- **Purpose:** hangs a spray nozzle under a drone's rear motor pod, clear of the pod, and brings liquid and power down to it.
- **Datum:** the pod's underside.
- **Top:** slides into a head bored 18.1 mm, which holds it from 28 to 67 mm down. A thumb screw with a 3.5 mm dog point enters it 36 mm down and must stop it dropping or turning.
- **Bottom:** is glued into a plastic housing whose socket runs from 150 to 170 mm down.
- **Inside:** an 8 mm hose and a 4.5 mm lead, side by side.
- **Load:** a 50 N snag on the crop at the spray disc, 323 mm down.
- **Exposure:** wet with pesticide and fertiliser.
- **Yearly volume:** 1,000.

Hose and lead need 8 + 4.5 = 12.5 mm side by side, and the head takes 18 mm. A tube of 18 × 1.5 mm has a 15 mm bore and leaves room to thread them through.

The snag bends it most where it leaves the head: 50 N × (323 − 67) mm = 12.8 N m. Over 296 mm³ that is 43 MPa, so 6061-T6 has plenty in hand and weighs little.

It is sawn to 142 mm, which fills both sockets, and tumbled to take off the burrs that would cut the hose. One 3.6 mm hole, 8 mm from the top end, takes the dog point: it carries the nozzle and fixes which way it faces. The hole lies inside the head, away from the highest bending.

Chemicals reach the bore as well as the outside, so it is anodised all over.

CAD program (build123d, mm):

```python
"""Stalk tube. z = 0 is its lower end, 170 mm below the pod's underside; STALK_ZS and KNOB_Z count from that underside."""

from collections import namedtuple
from build123d import *

CUT = Mode.SUBTRACT
Drilled = namedtuple("Drilled", "at along d depth tapped", defaults=[False])
STALK_D, STALK_WALL, STALK_ZS, KNOB_Z = 18, 1.5, (-28, -170), -36


def outline(points, on=Plane.XY):
    """A sketch through (x, y) corners; a third number rounds that corner."""
    with BuildSketch() as sketch:
        anticlockwise = sum(a[0] * b[1] - b[0] * a[1] for a, b in zip(points, [*points[1:], points[0]])) > 0
        Polygon(*[p[:2] for p in (points if anticlockwise else points[::-1])], align=None)
        for x, y, radius in (p for p in points if len(p) == 3 and p[2]):
            fillet(sketch.vertices().sort_by_distance((x, y, 0))[0], radius)
    return on * sketch.face()


def rod(at, along, d, length, end_d=None):
    plane = Plane(at, z_dir=along)
    return Solid.make_cone(d / 2, end_d / 2, length, plane) if end_d else Solid.make_cylinder(d / 2, length, plane)


def drills(holes):
    """The room that drilled and tapped holes take."""
    return [rod(Vector(h.at) - Vector(h.along), h.along, h.d, h.depth + 1) for h in holes]


def turned(profile):
    """A solid of revolution from (radius, z) corners."""
    with BuildPart() as piece:
        revolve(outline(profile, Plane.XZ), Axis.Z)
    return piece.part


def ring(bore, d, height):
    return turned([(bore / 2, 0), (d / 2, 0), (d / 2, height), (bore / 2, height)])


STALK_BORE = STALK_D / 2 - STALK_WALL
STALK_TUBE_HOLES = [Drilled((0, STALK_D / 2, KNOB_Z - STALK_ZS[1]), (0, -1, 0), 3.6, 4)]

with BuildPart() as tube:
    add(ring(2 * STALK_BORE, STALK_D, STALK_ZS[0] - STALK_ZS[1]))
    add(drills(STALK_TUBE_HOLES), mode=CUT)

result = tube.part
```
